A cap closes the strain wave reducer in a robot's wrist joint and carries the fast input shaft, whose thrust of 51 N acts both ways. Measured outward from the outer face of the reducer's toothed ring (60 mm outside, standing 3.5 mm proud of its 68 mm carrier, with twelve M3 screws on 54 mm passing through into that carrier), the flexible cup inside is 42.9 mm across and ends flush, the generator's 18.8 mm hub reaches 4.6 mm, and two flanged bearings, 8 × 16 × 5 mm with an 18 × 1.1 mm flange, fill the space from 5.6 to 15.6 mm between a shaft collar and a pulley. It lives under a cover in light grease; 300 are needed a year.

The loads are small and every face is round, so the cap is turned from 6061-T6, drilled and anodised.

A 60 mm recess, 2.5 mm deep, centres it on the toothed ring. As the ring stands 3.5 mm proud, 1 mm stays open to the carrier, and the screws clamp the ring, not the cap's rim. Under their heads the cap is 8.1 mm thick.

The inside steps from 45 mm, clear of the flexing cup, to 22 mm, clear of the hub. The 16 mm bearing bore is 7.8 mm long, and the bearings enter from opposite ends. One flange sits in a 19 mm recess inside, the other on the end of the 24 mm boss. Each flange therefore takes the thrust of one direction on solid metal, without circlips.

CAD program (build123d, mm):

```python
"""J5 cap. z runs outward along the joint's axis; the outer face of the toothed ring lies at z = 83.9."""

import math
from typing import NamedTuple
from build123d import *

LEAD_IN = 0.5
TIGHT = 0.02  # of a press fit; the bearings' bore is half so much under size
CLEAR = {3: 3.4, 4: 4.5, 5: 5.5, 6: 6.6, 8: 9, 10: 11, 12: 13.5}


class Seat(NamedTuple):
    """A stepped bore under a face. Steps: (diameter, depth), with True added for an H7 seat, which has a lead-in. Depth 0 only faces it."""
    face: Plane
    steps: list
    over: float = 7  # how far above the face the cut begins


class Holes(NamedTuple):
    """Like holes under a face; sink: (diameter, depth) of a counterbore or spot face."""
    face: Plane
    at: list
    d: float
    depth: float
    pitch: float = 0  # tapped
    sink: tuple = ()
    over: float = 0
    through: bool = False
    reamed: bool = False


class Flat(NamedTuple):
    """A milled face inside an outline of rounds."""
    face: Plane
    rounds: list
    over: float = 7


def facing(way, x=0, y=0, z=0):
    """A face at x, y, z that looks along way."""
    normal = Vector(*(float(way[0] + "1") * (way[1] == axis) for axis in "XYZ"))
    return Plane((x, y, z), (0, 1, 0) if way[1] == "X" else (1, 0, 0), normal)


def polar(radius, angle, x=0, y=0):
    return x + radius * math.cos(math.radians(angle)), y + radius * math.sin(math.radians(angle))


def ring_of(diameter, count, start=0):
    return [polar(diameter / 2, start + 360 * k / count) for k in range(count)]


def clearing(face, at, thread, depth, **more):
    return Holes(face, at, CLEAR[thread], depth, through=True, **more)


def turned(profile, plane=Plane.XY):
    """The solid that a closed profile of (radius, height) gives about the plane's normal."""
    points = [p for p, q in zip(profile, [*profile[1:], profile[0]]) if p != q]
    section = Face(Wire.make_polygon([plane.from_local_coords((r, 0, h)) for r, h in points]))
    return Solid.revolve(section, 360, Axis(plane.origin, plane.z_dir))


def tangents(rounds):
    """For each round (x, y, radius; negative for a hollow), the directions in which an outline meets and leaves it, anticlockwise."""
    leaves = []
    for (x0, y0, r0), (x1, y1, r1) in zip(rounds, [*rounds[1:], rounds[0]]):
        leaves.append(math.atan2(y1 - y0, x1 - x0) - math.acos((r0 - r1) / math.hypot(x1 - x0, y1 - y0)))
    return [(a, a + math.copysign((b - a) * math.copysign(1, r) % math.tau, r)) for a, b, (_, _, r) in zip([leaves[-1], *leaves], leaves, rounds)]


def outline(rounds, plane=Plane.XY, inset=0):
    """Arcs and their tangents, drawn round the rounds like a belt."""
    arcs = [[plane.from_local_coords((x + (r - inset) * math.cos(t), y + (r - inset) * math.sin(t))) for t in (a, (a + b) / 2, b)] for (x, y, r), (a, b) in zip(rounds, tangents(rounds))]
    return Wire([edge for arc, after in zip(arcs, [*arcs[1:], arcs[0]]) for edge in (Edge.make_three_point_arc(*arc), Edge.make_line(arc[2], after[0]))])


def prism(rounds, plane, low, high, inset=0):
    return Solid.extrude(Face(outline(rounds, plane.offset(low), inset)), plane.z_dir * (high - low))


def cutters(*features):
    """What the tools take away for these features."""
    solids = []
    for f in features:
        if isinstance(f, Flat):
            solids.append(prism(f.rounds, f.face, 0, f.over))
        elif isinstance(f, Seat):
            profile, top = [(0, f.over)], f.over
            for d, depth, *fit in f.steps:
                profile += [(d / 2 + LEAD_IN, top), (d / 2, top - LEAD_IN)] if fit else [(d / 2, top)]
                profile.append((d / 2, top := -depth))
            solids.append(turned([*profile, (0, top)], f.face))
        else:
            mouth = [(f.sink[0] / 2, f.over), (f.sink[0] / 2, -f.sink[1]), (f.d / 2, -f.sink[1])] if f.sink else [(f.d / 2, f.over)]
            core, end = round(f.d - f.pitch, 1) / 2, f.depth + (0 if f.through else 3 * f.pitch)
            foot = [(core, -f.depth), (core, -end)] if end > f.depth else []
            hole = turned([(0, f.over), *mouth, (f.d / 2, -f.depth), *foot, (0, -end)])
            solids += [f.face.location * Pos(x, y) * hole for x, y in f.at]
    return solids


class Round(NamedTuple):
    """Steps (diameter, z at which it ends) of the outside and of the bore, from start."""
    start: float
    outside: list
    inside: list = []


def side_of(start, steps, way):
    """The line of the outside (way 1) or bore (way -1), with a lead-in at each edge that stands out."""
    line, sizes = [], [-1e3 * way, *(d for d, _ in steps), -1e3 * way]
    for k, (d, end) in enumerate(steps):
        r = d / 2
        first, last = (min(LEAD_IN, max(way * (d - other) / 4, 0)) for other in (sizes[k], sizes[k + 2]))
        line += [(r - way * first, start), (r, start + first)] if first else [(r, start)]
        line += [(r, end - last), (r - way * last, end)] if last else [(r, end)]
        start = end
    return line


def section_of(piece):
    bore = side_of(piece.start, piece.inside, -1) if piece.inside else [(0, piece.start), (0, piece.outside[-1][1])]
    return side_of(piece.start, piece.outside, 1) + bore[::-1]


def turned_piece(piece, *features):
    with BuildPart() as part:
        with BuildSketch(Plane.XZ):
            Polygon(*section_of(piece), align=None)
        revolve(axis=Axis.Z)
        for feature in features:
            add(cutters(feature), mode=Mode.SUBTRACT)
    return part.part


def top(z):
    return facing("+Z", z=z)


SPLINE_SCREWS = ring_of(54, 12, 15)
GENERATOR_BEARING_ENDS, BEARING_FLANGE_D, BEARING_FLANGE_THICK = (89.5, 99.5), 18, 1.1
CAP_BORE_FROM, CAP_END = GENERATOR_BEARING_ENDS[0] + BEARING_FLANGE_THICK, GENERATOR_BEARING_ENDS[1] - BEARING_FLANGE_THICK
J5_CAP = Round(81.4, [(68, 92), (24, CAP_END)], [(60, 83.9), (45, 85.4), (22, 89.5), (BEARING_FLANGE_D + 1, CAP_BORE_FROM), (16 - TIGHT / 2, CAP_END)])
J5_CAP_HOLES = clearing(top(92), SPLINE_SCREWS, 3, 8.1)

result = turned_piece(J5_CAP, J5_CAP_HOLES)
```
